This part gathers the torque of four planets and passes it to a mower's wheel shaft.

- Datum: the shaft's inner end, z = 0, the wheel toward +z.
- Shaft: 12 mm, with a flat 4.5 mm from the axis. A circlip groove starts at z = 7.7; a ball bearing follows at 8.8.
- Planets: 10 mm wide, z -10.8 to -0.8, at 0, 90, 180 and 270 degrees on radius 13.2 mm. They run on hardened 4 mm pins, 16 long, whose free ends reach z = -10.
- Housing round it: bore 37.6 mm, end wall at z = 8.8.
- Peak torque 12 N m, both ways.
- Greased, sealed in.
- 60,000 a year.

Each pin pushes with 12 / (4 x 0.0132) = 227 N and hangs free on one side, so it needs a deep, tight seat. That gives a disc 6 mm thick, with holes of 4 N7, 3.984 to 3.996 mm, for the 4 mm pins; the model has their middle, 3.99 mm. A hardened dowel pin, 4 m6, measures 4.004 to 4.012 mm, which leaves a press fit of 0.008 to 0.028 mm. Holes of 3.97 mm would be too tight: the pin would be 0.034 to 0.042 mm too big for them, about 1% of the diameter, and sintered steel can crack at such a stretch.

The disc is 35 mm across: 2.3 mm of metal stays outside each pin hole, and 1.3 mm of air to the housing. A hub of 15.6 mm carries on to z = 7.7, where the circlip stops it, and lengthens the grip on the shaft. The bore, 11.96 mm with a flat, is pressed on; press fit and flat share the torque.

Everything runs along one axis, with one step in the outline, so the part can be pressed from powder and sintered, D-shaped bore included. Milling that bore and outline from bar 60,000 times would cost more. Only the pin holes are reamed afterwards, because their fit and spacing decide how evenly the planets share.

The model, in CadQuery:

```python
"""Second carrier. z runs along the axle from the mower's middle plane toward the wheel; the shaft's inner end, z = 0 in the brief, lies at OUTPUT_FROM."""

import math
import cadquery as cq

MODULE = 0.6
RING_TEETH = 72
SECOND_SUN = 16
SECOND_PLANET = (RING_TEETH - SECOND_SUN) // 2
SECOND_PINS = (MODULE * (RING_TEETH - SECOND_PLANET) / 2, 4)
SECOND_PIN_HOLE = 3.99  # the middle of 4 N7, reamed; the pins are 4 m6
SECOND_CARRIER_T = 6
OUTPUT_FROM = 141.2
SHAFT_D = 12
SHAFT_FLAT = 4.5
INNER_BEARING = 150
OUTER_BEARING = 170
GROOVE = 1.1
CIRCLIPS = (INNER_BEARING - GROOVE, OUTER_BEARING + 6)  # where their grooves start


def d_shaft(d, flat, start, end):
    """A round with a flat toward +y, so far from the axis."""
    half = math.sqrt((d / 2) ** 2 - flat**2)
    return (
        cq.Workplane("XY", origin=(0, 0, start))
        .moveTo(half, flat)
        .threePointArc((0, -d / 2), (-half, flat))
        .close()
        .extrude(end - start)
    )


hub = cq.Workplane("XY", origin=(0, 0, OUTPUT_FROM)).circle(15.6 / 2).extrude(CIRCLIPS[0] - OUTPUT_FROM)
pin_holes = (
    cq.Workplane("XY", origin=(0, 0, OUTPUT_FROM))
    .polarArray(SECOND_PINS[0], 0, 360, SECOND_PINS[1])
    .circle(SECOND_PIN_HOLE / 2)
    .extrude(SECOND_CARRIER_T)
)

carrier = (
    cq.Workplane("XY", origin=(0, 0, OUTPUT_FROM))
    .circle(35 / 2)
    .extrude(SECOND_CARRIER_T)
    .union(hub)
    .cut(pin_holes)
    .cut(d_shaft(SHAFT_D - 0.04, SHAFT_FLAT, OUTPUT_FROM, INNER_BEARING))
)

result = carrier
```
